The outer wing of a survey drone has two plastic skins, 1.1 mm thick. Sun and bending press them with about 10 MPa, under which a wide free strip would buckle. Something light must support them over the whole bay.

Datum: rear spar axis at the bay's inner end; x outboard, y aft.
- Bay: x 0 to 365. Leading edge at y -118 inside, -55 outside. Wing thickness falls from 30 to 22 mm.
- The rear spar, a 14 mm tube, runs 5 degrees aft. A web stands 25 mm behind it.
- The main spar, 10 wide and as deep as the wing, runs from y -57 at x 0 to y -53 at x 244, where it ends.
- A thin servo lead runs 26 mm ahead of the rear spar.
- Servo, seat and lead fill 65 x 47 mm at full depth, centred 174 along the spar and 35 ahead of it.
- A strip behind the leading edge reaches 11 mm back.
- Spars and lead are in place first; this part goes in from above.
- 120 a year, right-hand wing.

Supporting both skins everywhere takes a solid block, so weight decides: rigid foam, bonded to both skins, which raises the stress at which they wrinkle to an estimated 50 MPa. Foam routs quickly from two sides and needs no mould.

The block follows the skins with 0.15 mm left for glue. It starts 13 mm behind the leading edge, clear of the strip, and ends 0.5 mm short of its other neighbours.

Since it goes down over the spar and lead, their grooves open below. The spar's is 16 mm wide with a round roof, and the foam above it still backs the upper skin. The lead's is 8 mm wide.

The main spar fills the wing's depth, so its 12 mm slot goes right through. It stops just past the spar's end, and the foam beyond holds the block together. A window of 75 x 48 mm clears the servo and leaves room for its lead.

The part in CadQuery (millimetres):

```python
"""Starboard outer core.

It lies in the aircraft's frame: X to port, Y aft from the nose, Z up. It is drawn as its port twin and mirrored at the end, so outboard is -X.
The brief's datum, the rear spar's axis at the bay's inner end, is at (-719, 593.6, 232).
"""

import math
import cadquery as cq

SKIN = 1.1
PLY = 3
BOND = 0.2
CORE_BOND = 0.15
ROOT_X, TIP_X, HALF_SPAN, CHORD_Z = 112, 1096, 1375, 228  # the tip is a piece of its own
WING_ROWS = [  # x, leading edge, trailing edge, thickness
    (30, 425, 690, 36), (ROOT_X, 426, 691, 36), (300, 432, 694, 35), (480, 446, 700, 33), (700, 473, 707, 30), (900, 505, 714, 26), (1060, 533, 719, 23),
    (1190, 568, 724, 18), (1250, 588, 726, 15), (1290, 606, 727, 13), (1337, 640, 729, 9), (1362, 672, 730, 5), (HALF_SPAN, 712, 730, 2)]
CAMBER, EDGE, TIP = 0.18, 1, HALF_SPAN + 2  # a share of the thickness; half the trailing edge; the wing closes roundly toward this station
SPAR = (14, 12)
SPAR_AHEAD = 38
SPAR_Z = 232
CAP_END = 963
MAIN_SPAR_Y = 526
MAIN_SPAR_SWEEP = 1
CORE_GAP, CORE_NOSE, CORE_ROOF = 0.5, 13, 239.5  # to the frame; from the leading edge; over the grooves, which are open below
LEAD_GROOVE, CROSS_GROOVE, SPAR_GROOVE = 8, 12, 16
SERVO_BAY_AT = (7.5, -73)
SERVO_BAY = (75, 48, 4)
TIP_SPIGOT = 12
AILERON_HINGE = (882, 646, 230.3)
AILERON_SWEEP = 5
AILERON_X = 719
COVE = 10
SERVO_LEAD_Y = -64


def solve(function, low, high):
    """Where a function changes sign between low and high."""
    rising = function(high) > 0
    for _ in range(22):
        middle = (low + high) / 2
        low, high = (low, middle) if (function(middle) > 0) == rising else (middle, high)
    return (low + high) / 2


def pace(station):
    return math.copysign(abs(station - TIP) ** 0.5, station - TIP)


KNOTS = [pace(r[0]) for r in WING_ROWS]
RATES = [[(v - u) / (q - p) for u, v in zip(a[1:], b[1:])] for a, b, p, q in zip(WING_ROWS, WING_ROWS[1:], KNOTS, KNOTS[1:])]
SLOPES = [RATES[0], *([2 * p * q / (p + q) if p * q > 0 else 0 for p, q in zip(a, b)] for a, b in zip(RATES, RATES[1:])), RATES[-1]]


def row(station):
    """The sizes at a station, on curves that pass through the rows and never overshoot them."""
    at = pace(station)
    k = min(max(sum(knot <= at for knot in KNOTS) - 1, 0), len(WING_ROWS) - 2)
    h = KNOTS[k + 1] - KNOTS[k]
    t = (at - KNOTS[k]) / h
    return [(1 + 2 * t) * (1 - t) ** 2 * a + t * (1 - t) ** 2 * h * p + t * t * (3 - 2 * t) * b + t * t * (t - 1) * h * q
            for a, b, p, q in zip(WING_ROWS[k][1:], WING_ROWS[k + 1][1:], SLOPES[k], SLOPES[k + 1])]


def stations(start, end):
    """Stations for a loft, closer toward its ends."""
    a, b = pace(start), pace(end)
    paces = [a + (b - a) * k / 8 for k in (0, 0.3, 0.6, 1, 1.5, 2, 3, 4, 5, 6, 6.5, 7, 7.4, 7.7, 8)]
    return [TIP + p * abs(p) for p in paces]


def point(station, u):
    """It runs round a section as u goes from -1 to 1."""
    lead, trail, thick = row(station)
    s = u * u
    half = 5 * thick * (0.2969 * abs(u) - 0.126 * s - 0.3516 * s**2 + 0.2843 * s**3 - 0.1036 * s**4) + EDGE * s  # NACA four-digit
    high = CHORD_Z + math.copysign(half, u) + 6.75 * CAMBER * thick * s * (1 - s) ** 2
    return cq.Vector(station, lead + (trail - lead) * s, high)


def inner(station, u, inset):
    """The point of that section which lies `inset` under the surface."""
    across = point(station, u + 1e-3) - point(station, u - 1e-3)
    normal = (point(station + 0.05, u) - point(station - 0.05, u)).cross(across).normalized()
    flat = cq.Vector(0, normal.y, normal.z)
    return point(station, u) - flat * (inset / flat.dot(flat))


def section(station, inset):
    """A closed outline: a spline along each flank, and lines between them."""
    def room(u):
        return inner(station, u, inset).z - inner(station, -u, inset).z - 1.6

    def flank(start, end):
        return [inner(station, start + (end - start) * k / 16, inset) for k in range(17)]

    nose, tail = solve(room, 0, 0.5), solve(room, 0.5, 1)
    upper, lower = flank(nose, tail), flank(-tail, -nose)
    parameters = [float(k) for k in range(17)]
    return cq.Wire.assembleEdges([
        cq.Edge.makeSpline(upper, parameters=parameters),
        cq.Edge.makeLine(upper[-1], lower[0]),
        cq.Edge.makeSpline(lower, parameters=parameters),
        cq.Edge.makeLine(lower[-1], upper[0]),
    ])


def beside_hinge(x, aft):
    """Y of the line that runs so far aft of the aileron's hinge."""
    sweep = math.radians(AILERON_SWEEP)
    return AILERON_HINGE[1] + (x - AILERON_HINGE[0]) * math.tan(sweep) + aft / math.cos(sweep)


def on_main_spar(x):
    return x, MAIN_SPAR_Y + (x - ROOT_X) * math.sin(math.radians(MAIN_SPAR_SWEEP))


def behind_nose(x):
    return row(x)[0] + CORE_NOSE


def before_cove(x):
    return beside_hinge(x, -COVE - PLY - CORE_GAP)


def on_servo_lead(x):
    return x, beside_hinge(x, SERVO_LEAD_Y)


def groove(width, roof, start, end):
    """Open below, with round ends."""
    a, b = cq.Vector(*start, roof), cq.Vector(*end, roof)
    way = b - a
    return (
        cq.Workplane(cq.Plane(origin=(a + b) * 0.5, xDir=way, normal=(0, 0, 1)))
        .slot2D(way.Length + width, width)
        .extrude(-50)
    )


def spar_groove(start, end):
    """Its roof is round."""
    radius = SPAR_GROOVE / 2
    spring = SPAR_Z + SPAR[0] / 2 + BOND - radius
    a, b = [cq.Vector(x, beside_hinge(x, -SPAR_AHEAD), spring) for x in (start - SPAR_GROOVE, end + SPAR_GROOVE)]
    way = b - a
    return (
        cq.Workplane(cq.Plane(origin=a, xDir=(-way.y, way.x, 0), normal=way))
        .moveTo(-radius, -50)
        .lineTo(-radius, 0)
        .threePointArc((0, radius), (radius, 0))
        .lineTo(radius, -50)
        .close()
        .extrude(way.Length)
    )


START, END = AILERON_X, TIP_X - TIP_SPIGOT


def core_outline():
    """Seen from above."""
    xs = [START + CORE_GAP + (END - START - 2 * CORE_GAP) * k / 3 for k in range(4)]
    return [(x, behind_nose(x)) for x in xs] + [(x, before_cove(x)) for x in (xs[-1], xs[0])]


def make_port_outer_core():
    """It goes down over spar and leads, and is bonded to both skins and to the spar with foaming glue."""
    wing = cq.Solid.makeLoft([section(x, SKIN + CORE_BOND) for x in stations(START, END)])
    servo_bay = (
        cq.Workplane("XY")
        .box(SERVO_BAY[0], SERVO_BAY[1], 60)
        .edges("|Z")
        .fillet(SERVO_BAY[2])
        .translate((*SERVO_BAY_AT, 0))
        .rotate((0, 0, 0), (0, 0, 1), AILERON_SWEEP)
        .translate(AILERON_HINGE)
    )
    return (
        cq.Workplane(obj=wing)
        .intersect(cq.Workplane("XY").polyline(core_outline()).close().extrude(300))
        .cut(spar_groove(START, END))
        .cut(groove(LEAD_GROOVE, CORE_ROOF, on_servo_lead(AILERON_X - 5), on_servo_lead(AILERON_HINGE[0] - 15)))
        .cut(groove(CROSS_GROOVE, CHORD_Z + 25, on_main_spar(AILERON_X - 10), on_main_spar(CAP_END + 4)))  # right through, for the main spar
        .cut(servo_bay)
    )


result = make_port_outer_core().mirror("YZ")
```
